On the middle insulator of each 6 kV switch pole, the blade's hinge jaw and the upper fuse clip meet. They need a firm conducting seat, and that is the part to design.

The insulator ends in a flat face 60 mm across with an M10 thread. One bolt holds everything; take its axis as datum. The seat must lie 8 mm in front of the insulator, level with the other contacts. The copper jaw's foot is 30 mm wide and reaches 47.5 mm upward. The clip's foot is 34 mm wide and reaches 47.5 mm downward, 1.5 mm clear of the seat, because its tail lies on the jaw's.

The blade can press the jaw's foot back with 500 N. Current is 6.1 A, with 16 kA peak in a fault.

For air clearance stay within 65 mm above the bolt and 50 mm to either side. The room is unheated and damp. We use six per station, 360 a year.

Both feet reach 47.5 mm from the bolt, but the insulator supports only the first 30 mm. The pad is therefore a flat bar 100 mm long and 40 mm wide, which backs each foot to its end with 2.5 mm to spare. On the jaw's side it bears the foot directly. On the other it catches the clip if a fuse is pushed in hard.

The seat height sets the thickness of 8 mm; a load current of 6.1 A would need far less. If the whole 500 N pressed on the foot's outer edge, 17.5 mm beyond the insulator, the bending stress would be 500 x 17.5 / 427 = 20 MPa.

Aluminium 6101-T6 conducts well, costs less than copper and is strong enough for this. The pad is laser-cut with an 11 mm hole for the bolt and rounded corners. Contact grease must seal its joint with the copper jaw, since bare aluminium would corrode there in damp air.

The model, in OpenSCAD:

```openscad
// Hinge pad.

$fn = 96;

bar_w = 40;
bar_t = 8;
clear_m10 = 11;
corner_r = 8;
eps = 0.01;

y0 = -50;
y1 = 50;
bolts = [0];

module outline() {
    offset(r = corner_r)
        translate([-bar_w / 2 + corner_r, y0 + corner_r])
            square([bar_w - 2 * corner_r, y1 - y0 - 2 * corner_r]);
}

difference() {
    linear_extrude(height = bar_t)
        outline();

    for (y = bolts)
        translate([0, y, -eps])
            cylinder(d = clear_m10, h = bar_t + 2 * eps);
}
```
